An upper-arm cuff on a lifting support is an open trough, and needs the lower of two straps that close it over the arm. The lift itself goes through the trough; the strap only keeps the arm from leaving it, and must open with one hand.

Measure round the outside of the cuff from where the strap starts on one wing. The wing runs straight for 39 mm, curves inward by 33° over 22 mm, then runs straight for 16 mm to its tip. The tips of the two wings are 71 mm apart. A second strap from the other wing comes over the top and carries 25 mm hook tape.

The strap will be sewn to the cuff's cloth cover. Sweat, dust and regular washing. There are two cuffs per vest, so 200 a year.

The strap has to follow the wing, bend over the arm and offer the other strap a flat landing. It is 1 mm woven webbing, 30 mm wide, so 25 mm loop tape can be sewn on its outside with a margin at each edge.

Its length follows the cuff: 77 mm up the wing to the tip, 23 mm round the bend and 32 mm flat across the top, about 133 mm in all along the strap's own middle. The flat part reaches 16 mm past the middle of the arm, so the two straps overlap there whichever is pulled tighter. Sewing along the wing spreads the pull over the cover.

It is cut flat as a plain strip, and takes its curve when it is sewn on.

CAD program (FreeCAD, mm):

```python
"""Cuff under strap."""

import math
import FreeCAD as App
import Part
from FreeCAD import Vector

WEB_W, WEB_T = 25, 1
CUFF_STRAP_FROM = 85
CUFF_PATH = [(12, 0), (60, 90), (52, 0), (22, 33), (16, 0)]


def polar(radius, angle, centre=(0, 0)):
    return centre[0] + radius * math.cos(math.radians(angle)), centre[1] + radius * math.sin(math.radians(angle))


def station(path, s, offset=0):
    """Where a path is after s, offset to its left: x, y and heading."""
    here, heading, left = (0, 0), 0, s
    for length, turn in path:
        step = min(left, length)
        turn *= step / length
        chord = 2 * step / math.radians(turn) * math.sin(math.radians(turn / 2)) if turn else step
        here, heading, left = polar(chord, heading + turn / 2, here), heading + turn, left - step
    x, y = polar(offset, heading + 90, here)
    return x, y, heading


def arc(turn, radius):
    return abs(math.radians(turn)) * radius, turn


def length_of(path):
    return sum(length for length, _ in path)


def band(path, width, offset, thick):
    """Cloth or foam that follows a path in plan, with its width along z."""

    def point(s, o):
        x, y, _ = station(path, s, o)
        return Vector(x, y, -width / 2)

    def side(o):
        edges, s = [], 0
        for length, turn in path:
            a, b = point(s, o), point(s + length, o)
            if turn:
                edges.append(Part.Arc(a, point(s + length / 2, o), b).toShape())
            else:
                edges.append(Part.LineSegment(a, b).toShape())
            s += length
        return edges

    low, high = offset - thick / 2, offset + thick / 2
    start_edge, end_edge = [Part.LineSegment(point(s, low), point(s, high)).toShape() for s in (0, length_of(path))]
    profile = Part.Wire([*side(low), end_edge, *reversed(side(high)), start_edge])
    return Part.Face(profile).extrude(Vector(0, 0, width))


CUFF_END = length_of(CUFF_PATH)
CUFF_TIP = station(CUFF_PATH, CUFF_END)
CUFF_ARCH = arc(180 - CUFF_TIP[2], (CUFF_TIP[0] - 16) / math.sin(math.radians(CUFF_TIP[2])))
CUFF_LAP = [(length_of(CUFF_PATH[:3]) - CUFF_STRAP_FROM, 0), *CUFF_PATH[3:], CUFF_ARCH, (32, 0)]  # up one wing of the cuff and across its top

result = band(CUFF_LAP, WEB_W + 5, offset=-WEB_T / 2, thick=WEB_T)
Part.show(result)
```
